- Holds 19 kg of switchgear in a cabinet 596 mm wide and 1,840 mm high inside, with a front opening 524 mm wide. It is wired on the bench.
- Datum: cabinet centre; (y, z) in mm.
- Four bosses with M8 threads at (±215, ±820), 22 mm proud of the rear wall.
- Units have a slot for M4 above and below. Centre and slot spacing: (140, 560) 336; (10, 560) 296; (-90, 560) and (-165, 560) 186; (110, 170) and (-40, 170) 126; (-130, 170) 116; (160, -220) 141; (-70, -220) and (-150, -220) 106; (-110, -520) 176; (-196, -440) 101; (90, -680) 76.
- A circuit board on M3 spacers at (110 ±55, -470 ±35).
- An M6 stud for the earth wire is welded to the front at (170, -760), since the gear runs on 380 V.
- The crane shakes it gently. 40 a year.

Once the plate is in, its back is 22 mm from a wall and no hand gets there. So every unit is screwed into the plate itself, without nuts: 26 threads M4 and four M3.

That sets the thickness. In 4.76 mm an M4 has nearly seven turns and an M3 more than nine, enough for units of up to 6 kg on a shaking crane. In 3 mm sheet an M4 would have only four.

I use S235, laser cut, so that all holes come from one file and sit where the wiring plan has them. At 480 by 1,700 mm the plate leaves 58 mm at each side for cables. On its way through the front opening it has only 22 mm at each side, which is tight for fingers. It weighs about 30 kg, more than what it carries, which is the price of direct threads. With its units that makes about 50 kg, too much to lift in by hand: a lift table brings it up to the cabinet, and two blocks 70 mm high carry it inside, with someone steadying it, until its four screws are in.

Four 10 mm holes fit over the bosses with 1 mm of play around each M8 screw. The cut edges are broken by 0.4 mm, since people wire across them.

The model, in build123d:

```python
"""Mounting plate."""

import math
from collections import namedtuple
from build123d import *

RIGHT = (1, 0, 0)
SIDES = (-1, 1)
T5 = 4.76
PITCH = {3: 0.5, 4: 0.7, 5: 0.8, 6: 1, 8: 1.25, 10: 1.5, 12: 1.75, 14: 2, 16: 2, 20: 2.5}  # ISO 261
CLEAR = {3: 3.4, 4: 4.5, 5: 5.5, 6: 6.6, 8: 9, 10: 11, 12: 13.5, 16: 17.5}  # ISO 273; holes in which a piece is set are wider
SINK = 2.24  # head of ISO 10642, in diameters
EDGE_BREAK = 0.4  # on the open cut edges of pieces that are too large for the tumbler
DEVICE_LUG = 8
Bore = namedtuple("Bore", "at way d depth kind pitch")


def holes(points, way, d, depth, kind="clear", pitch=None):
    """Like holes. Kinds: clear, sink (countersunk), ream, dowel (reamed, blind), tap (through) and blind (tapped)."""
    return [Bore(at, way, d, depth, kind, pitch or PITCH.get(d)) for at in points]


def grid(xs, ys, zs):
    return [(x, y, z) for x in xs for y in ys for z in zs]


def both(*sizes, about=0):
    return sorted(about + side * size for size in sizes for side in SIDES)


MOUNT_W = 480
MOUNT_H = 1700
BOSS_YS, BOSS_ZS = both(215), both(820)
SWITCHGEAR = {
    "Lift drive": (130, 320, 190, [(140, 560)]),
    "Travel drive": (100, 280, 180, [(10, 560)]),
    "Small drive": (55, 170, 150, [(-90, 560), (-165, 560)]),
    "Controller": (190, 110, 80, [(110, 170)]),
    "Network switch": (45, 110, 90, [(-40, 170)]),
    "Safety relay": (45, 100, 115, [(-130, 170)]),
    "Power supply": (85, 125, 125, [(160, -220)]),
    "Contactor": (55, 90, 100, [(-70, -220), (-150, -220)]),
    "Main breaker": (105, 160, 90, [(-110, -520)]),
    "Fuse holder": (54, 85, 70, [(-196, -440)]),
    "Terminal block": (220, 60, 70, [(90, -680)]),
}
DEVICE_TAPS = holes([(0, y, z + dz) for _, h, _, spots in SWITCHGEAR.values() for y, z in spots for dz in both(h / 2 + DEVICE_LUG)], RIGHT, 4, T5, "tap")
BOARD_AT = (110, -470)
BOARD_XS = both(55)
BOARD_YS = both(35)
SPACER_TAPS = holes([(0, BOARD_AT[0] + y, BOARD_AT[1] + z) for y in BOARD_XS for z in BOARD_YS], RIGHT, 3, T5, "tap")
MOUNTING_PLATE_HOLES = DEVICE_TAPS + SPACER_TAPS + holes(grid([0], BOSS_YS, BOSS_ZS), RIGHT, 10, T5)
CUT = Mode.SUBTRACT


def frame(at, way, x=None):
    """A place whose z points along way."""
    return Plane(origin=at, x_dir=x, z_dir=way).location


def drill(bores):
    for d, depth, kind, pitch in dict.fromkeys(h[2:] for h in bores):
        with Locations(*[frame(h.at, -Vector(h.way)) for h in bores if h[2:] == (d, depth, kind, pitch)]):
            if kind == "sink":
                CounterSinkHole(CLEAR[d] / 2, SINK * d / 2, depth, 90)
            elif kind == "exit":
                CounterSinkHole((d - pitch) / 2, d / 2 + EDGE_BREAK, depth, 90)
            elif kind == "blind":
                CounterBoreHole((d - pitch) / 2, d / 2, depth, depth + 2 * pitch)
            else:
                Cylinder(d / 2, depth, align=(Align.CENTER, Align.CENTER, Align.MAX), mode=CUT)


def rectangle(xs, ys):
    return [(xs[0], ys[0]), (xs[1], ys[0]), (xs[1], ys[1]), (xs[0], ys[1])]


def polygon(points, mode=Mode.ADD):
    turn = sum(a[0] * b[1] - b[0] * a[1] for a, b in zip(points, points[1:] + points[:1]))
    Polygon(*(points if turn > 0 else points[::-1]), align=None, mode=mode)


def plate(plane, t, outline, bores=(), windows=(), corner=0):
    """A flat piece. Windows are (u, v, width, height) on its plane."""
    with BuildPart() as piece:
        with BuildSketch(plane) as blank:
            polygon(outline)
            if corner:
                fillet(blank.vertices(), corner)
            for u, v, w, h in windows:
                with Locations((u, v)):
                    RectangleRounded(w, h, math.ceil(t / 2), mode=CUT)
        extrude(amount=t)
        drill(bores)
    return piece.part


def cut_faces(blank, t):
    """The faces that run through the thickness of a plate or folded sheet."""
    return blank.faces().filter_by(lambda face: any(math.isclose(edge.length, t) for edge in face.edges()))


def mounting_plate_blank():
    return plate(Plane.YZ, T5, rectangle(both(MOUNT_W / 2), both(MOUNT_H / 2)), corner=6)


blank = mounting_plate_blank()
t = T5
bores = MOUNTING_PLATE_HOLES

with BuildPart() as piece:
    add(blank)
    chamfer([edge for face in cut_faces(piece.part, t) for edge in face.edges() if not math.isclose(edge.length, t)], EDGE_BREAK)
    drill(bores)

result = piece.part
```
